Bottom rollers carry a tracked machine on two rows of steel guide horns inside its rubber track. This is the turning body of one roller; positions are from its middle.

- Horn tops: 25 to 49 mm out on each side. Cross bars lie 24 mm below the horn tops.
- The roller must keep the track from wandering sideways.
- Axis 60 mm above the horn tops; a spring passes 85 mm above the axis.
- Two bushes, 55 mm outside and 29 long, with 68 x 3 mm flanges. Fixed thrust faces stand at ±44.3, with 0.3 mm of play.
- Face seals need an 82.5 mm bore from 44.5 outward. Fixed seal housings begin at ±56.5.
- Fixed shaft, 45 mm.
- At least 60 cm³ of oil, for life.
- 45 kN worst load, 200 rpm, in mud and grit.
- 2,100 a year.

The axis height fixes the treads at 120 mm diameter. They run from 21 to 55 mm each side, wider than the horn tops.

Between them a flange of 152 mm reaches 16 mm down between the horns and guides the track. It stays 8 mm off the cross bars and 9 mm under the spring. At its foot it is 42 mm wide, 4 mm clear of each horn's top.

Grit and single stones call for a hard tread on a tough core, so the shell is 42CrMo4, with the treads induction hardened. Forging gives the flange without turning it out of solid bar, and 2,100 a year pays for the dies. Bores and treads are then turned, and the bush seats ground.

The middle of the bore opens to 80 mm over 24 mm of length. Round the shaft that holds π/4 x (8² - 4.5²) x 2.4 = 82 cm³ of oil. The wall is thinnest over the seals, at 18.75 mm.

The model, in FreeCAD:

```python
"""Roller shell."""

import math

import FreeCAD as App
import Part
from FreeCAD import Vector

ROLLER_D = 120
BUSH_D = 55
BUSH_L = 29
HUB_Y = 55
BUSH_SEAT_Y = 41
FLANGE_BORE = 70
CHAMBER_D, CHAMBER_Y = 80, BUSH_SEAT_Y - BUSH_L      # it holds 80 cm3 of oil between the bushes
RECESS_D = 82.5
RECESS_Y = 44.5
FLANGE_FOOT_Y, FLANGE_TIP_Y, ROLLER_FLANGE_D = 21, 18, 152      # 16 into the 24 between the horns


def chamfered(points):
    """A closed outline; a third number at a corner is its chamfer."""
    out = []
    for before, p, after in zip(points[-1:] + points[:-1], points, points[1:] + points[:1]):
        if len(p) == 2:
            out.append(p)
        else:
            out += [tuple(a + (b - a) * p[2] / math.dist(p[:2], q[:2]) for a, b in zip(p[:2], q)) for q in (before, after)]
    return out


def section(points):
    """Half the section of a round piece, as (radius, z)."""
    corners = [Vector(r, 0, z) for r, z in chamfered(points)]
    return Part.Face(Part.makePolygon(corners + corners[:1]))


def both_ends(half):
    """An outline that is the same at both ends, from the half above z = 0."""
    return half + [(r, -z, *chamfer) for r, z, *chamfer in half[::-1] if z]


HUB_BORE = [(CHAMBER_D / 2, CHAMBER_Y), (BUSH_D / 2, CHAMBER_Y), (BUSH_D / 2, BUSH_SEAT_Y, 1), (FLANGE_BORE / 2, BUSH_SEAT_Y),
            (FLANGE_BORE / 2, RECESS_Y), (RECESS_D / 2, RECESS_Y), (RECESS_D / 2, HUB_Y, 1)]
ROLLER_OUTSIDE = [(ROLLER_D / 2, HUB_Y, 2), (ROLLER_D / 2, FLANGE_FOOT_Y), (ROLLER_FLANGE_D / 2, FLANGE_TIP_Y, 1.5)]

shell = section(both_ends(HUB_BORE + ROLLER_OUTSIDE)).revolve(Vector(0, 0, 0), Vector(0, 0, 1), 360)

result = shell
Part.show(result)
```
